- Job: anchors the foot of a water-ski tow post to a boat's floor.
- Datum: the floor's surface, at the post's axis.
- Floor: five 5/16 in through-bolts on a 122 mm circle. Nothing else may go below the surface.
- Socket that takes the post: a 35 mm round body rising on the axis to 34 mm. Its 40 mm flange lies between 1 and 8 mm over the floor, and the flange's top face pushes up on this part. The two are joined for good.
- Load: 6,500 N straight up through that flange.
- Room: a clear patch 180 mm across.
- Wet with salt water and trodden on with bare feet.
- 2,000 a year.

The uplift should press on solid metal and not hang on a weld, so the socket's flange has to sit beneath the plate while the rim lies flat on the floor. I press the centre of a 5 mm stainless 316 disc up by 8 mm. Its flat underside is about 41 mm across and covers the 40 mm flange.

The central hole is 35.3 mm, which leaves a ledge under load of 278 mm²: 6,500 / 278 = 23 MPa. The socket is welded round on top.

The blank is laser-cut and pressed, with bend radii of 10 and 15 mm. At 2,000 a year the press tool beats machining 13 mm plate. The holes come after pressing, so that forming can't pull them out of place. They are 8.5 mm for the 5/16 in bolts, and the 152 mm rim leaves 10.7 mm of metal outside them. Bending between the bolts is the thing to test.

Left square from the laser, the rim's top edge would stand 5 mm above the floor and could cut a bare foot. I round it to a 2 mm radius all round, milled after pressing.

The part in FreeCAD (millimetres):

```python
"""Floor plate."""

import math

import FreeCAD as App
import Part
from FreeCAD import Vector

SLIP = 0.3                                      # play of spigots in their bores
PLATE_D, PLATE_T = 152, 5
EDGE_R = 2                                      # rounds the rim's top edge for bare feet
BOSS_H, BOSS_TOP_D, BOSS_FOOT_D, BOSS_R = 8, 48, 76, 10
BOLT_COUNT, BOLT_CIRCLE = 5, 122
BOLT_HOLE = 8.5                                 # for the owner's 5/16 in through-bolts with wide washers under the floor; lag screws won't hold the uplift
POST_D = 35
PLATE_HOLE = POST_D + SLIP


def arc(x, z, r, start, end):
    """Arc in the XZ plane about (x, z); angles in radians from +X towards +Z."""
    return Part.Arc(*[
        Vector(x + r * math.cos(a), 0, z + r * math.sin(a))
        for a in (start, (start + end) / 2, end)
    ])


def pressed_disc(d):
    """Sheet with the raised centre; its underside is z = 0."""
    slope = math.atan2(BOSS_H, (BOSS_FOOT_D - BOSS_TOP_D) / 2)
    inner, outer = BOSS_R, BOSS_R + PLATE_T     # bend radii on the two sides of the sheet
    setback = (BOSS_R + PLATE_T / 2) * math.tan(slope / 2)

    # bend centres at the top and the foot of the boss
    x1, z1 = BOSS_TOP_D / 2 - setback, BOSS_H - BOSS_R
    x2, z2 = BOSS_FOOT_D / 2 + setback, PLATE_T + BOSS_R

    up, down = math.pi / 2, -math.pi / 2
    top_outer = arc(x1, z1, outer, up, up - slope)
    foot_inner = arc(x2, z2, inner, down - slope, down)
    rim = arc(d / 2 - EDGE_R, PLATE_T - EDGE_R, EDGE_R, up, 0)
    foot_outer = arc(x2, z2, outer, down, down - slope)
    top_inner = arc(x1, z1, inner, up - slope, up)

    axis_top = Vector(0, 0, BOSS_H + PLATE_T)
    axis_bottom = Vector(0, 0, BOSS_H)
    corner = Vector(d / 2, 0, 0)

    profile = [
        Part.LineSegment(axis_top, top_outer.StartPoint),
        top_outer,
        Part.LineSegment(top_outer.EndPoint, foot_inner.StartPoint),
        foot_inner,
        Part.LineSegment(foot_inner.EndPoint, rim.StartPoint),
        rim,
        Part.LineSegment(rim.EndPoint, corner),
        Part.LineSegment(corner, foot_outer.StartPoint),
        foot_outer,
        Part.LineSegment(foot_outer.EndPoint, top_inner.StartPoint),
        top_inner,
        Part.LineSegment(top_inner.EndPoint, axis_bottom),
        Part.LineSegment(axis_bottom, axis_top),
    ]
    face = Part.Face(Part.Wire([curve.toShape() for curve in profile]))
    return face.revolve(Vector(0, 0, 0), Vector(0, 0, 1), 360)


holes = [Part.makeCylinder(PLATE_HOLE / 2, BOSS_H + PLATE_T)]
for i in range(BOLT_COUNT):
    angle = math.radians(90 + i * 360 / BOLT_COUNT)
    position = Vector(math.cos(angle), math.sin(angle), 0) * (BOLT_CIRCLE / 2)
    holes.append(Part.makeCylinder(BOLT_HOLE / 2, BOSS_H + PLATE_T, position))

plate = pressed_disc(PLATE_D).cut(holes)

result = plate
Part.show(result)
```
